A data logger rides on one leg of a survey drone, and this is the box that holds it. The leg is a 22 mm tube; from 46 mm above the box's middle upward, a 33 mm nut surrounds it. Two loose clamp halves, 14 mm wide with screws 32 mm apart, grip the tube from its other side. Inside goes a board of 60 × 84 × 1.6 mm with holes 50 × 74 mm apart, needing 7 mm behind it and 15 mm in front. M8 panel sockets with 10 mm nuts are wanted: three on top, one ahead, one below. Two SMA jacks go ahead and two 3 mm light pipes below. A screwed lid with a 1.8 mm wide foam gasket closes the side away from the leg. Box and contents stay under 0.4 kg and see 3 g on landing, in rain; 100 are made each year.

Holes in three sides would need three slides in a mould, though the posts inside and the clamp seats behind would draw straight. At 100 a year the case is printed in PA12.

It is an open tray, 82 × 106 mm outside and 28 mm deep, with 2 mm walls whose rim gives the gasket its seat. The back stands 19 mm off the leg's axis and so clears the nut's 16.5 mm radius. Two saddles, 54 mm apart, reach back to the tube and take the clamp screws; the upper one ends below the nut.

Posts hold the board 7.5 mm off the back wall and leave 16.9 mm in front of it. The M8 holes are centred 7.9 mm in front of the board's face, so a 10 mm nut, 5.8 mm to its corners, turns freely. Corner posts take the lid's small screws. These stand 5.5 mm in from the edges, inside the gasket, where rain would creep in along a dry screw, so each goes in with silicone sealant under its head, renewed whenever the lid has been off. A shallow raised pad sits on the lower side.

CAD program (FreeCAD, mm):

```python
"""Computer case."""

import FreeCAD as App
import Part
from FreeCAD import Vector

PRINT_PLAY = 0.3  # running fit in printed nylon, on the diameter
GLUE_GAP = 0.2  # bonded seat, on the diameter
PILOT = 2.3
SMALL_PILOT = 1.7
CARRIER_HOLES = (25, 37)
STRUT_D = 22
CASE = (82, 106)
CASE_BACK = -19
CASE_LID = -47
CASE_WALL = 2
SADDLES = (-32, 22)
CLAMP_SCREW = 16
CLAMP_WIDE = 14
CASE_SCREWS = (35.5, 47.5)  # inside the gasket: silicone sealant under each head
CARRIER_Y = -28.5
PORT_Y = -38
PORT_D = 8
TOP_PORTS = (-15, 0, 25)
SIDE_PORT = 36
LOW_PORT = -22
JACKS = (20, -22)
JACK_D = 6.35
PORT_COVER = (-11, 4)
CASE_LAMPS = (13, 19)
LAMP_Y = -33
LIGHT_PIPE = (3, 10)
SIDE = Vector(0, -1, 0)
UP = Vector(0, 0, 1)
DOWN = Vector(0, 0, -1)
AHEAD = Vector(1, 0, 0)


def corners(x, y):
    return [(i * x, j * y) for i in (-1, 1) for j in (-1, 1)]


def block(x0, x1, y0, y1, z0, z1, r, along=UP):
    """Box with its four edges parallel to one axis rounded."""
    box = Part.makeBox(x1 - x0, y1 - y0, z1 - z0, Vector(x0, y0, z0))
    edges = [e for e in box.Edges if abs(e.tangentAt(e.FirstParameter).dot(along)) > 0.99]
    return box.makeFillet(r, edges)


def posts(spots, d, start, end):
    """Cylinders at spots in x and z, running from y = start down to y = end."""
    return [Part.makeCylinder(d / 2, start - end, Vector(x, start, z), SIDE) for x, z in spots]


def wall_holes(places, d):
    return [Part.makeCylinder(d / 2, 4, point - way * 3, way) for point, way in places]


def saddle(height):
    """Half of a clamp round the strut, which lies along z."""
    return block(-CLAMP_SCREW - 5, CLAMP_SCREW + 5, CASE_BACK - 1, -0.5, height - CLAMP_WIDE / 2, height + CLAMP_WIDE / 2, 1.5)


x, z = CASE[0] / 2, CASE[1] / 2
PORTS = [(Vector(px, PORT_Y, z), UP) for px in TOP_PORTS]
PORTS += [(Vector(x, PORT_Y, SIDE_PORT), AHEAD), (Vector(LOW_PORT, PORT_Y, -z), DOWN)]
AERIAL_JACKS = [(Vector(x, PORT_Y - 4, jz), AHEAD) for jz in JACKS]
LIGHT_PIPES = [(Vector(px, LAMP_Y, -z), DOWN) for px in CASE_LAMPS]

part = block(-x, x, CASE_LID, CASE_BACK, -z, z, 3, SIDE)
part = part.cut(block(-x + CASE_WALL, x - CASE_WALL, CASE_LID, CASE_BACK - CASE_WALL, -z + CASE_WALL, z - CASE_WALL, 1.5, SIDE))

solids = [saddle(height) for height in SADDLES]
solids += posts(corners(*CASE_SCREWS), 8, CASE_BACK - 1, CASE_LID)
solids += posts(corners(*CARRIER_HOLES), 7, CASE_BACK - 1, CARRIER_Y)
# raised pad, 0.8 high; the wall under it has no opening
solids.append(block(*PORT_COVER, PORT_Y - 4, PORT_Y + 4, -z - 0.8, -z, 2))
part = part.fuse(solids).removeSplitter()

holes = [Part.makeCylinder(STRUT_D / 2, 2 * z, Vector(0, 0, -z))]
holes += posts([(side * CLAMP_SCREW, height) for side in (-1, 1) for height in SADDLES], PILOT, 0, -11)
holes += posts(corners(*CASE_SCREWS), SMALL_PILOT, CASE_LID + 9, CASE_LID)
holes += posts(corners(*CARRIER_HOLES), PILOT, CASE_BACK - 0.8, CARRIER_Y)
holes += wall_holes(PORTS, PORT_D + PRINT_PLAY)
holes += wall_holes(AERIAL_JACKS, JACK_D + PRINT_PLAY)
holes += wall_holes(LIGHT_PIPES, LIGHT_PIPE[0] + GLUE_GAP)

result = part.cut(holes).removeSplitter()
Part.show(result)
```
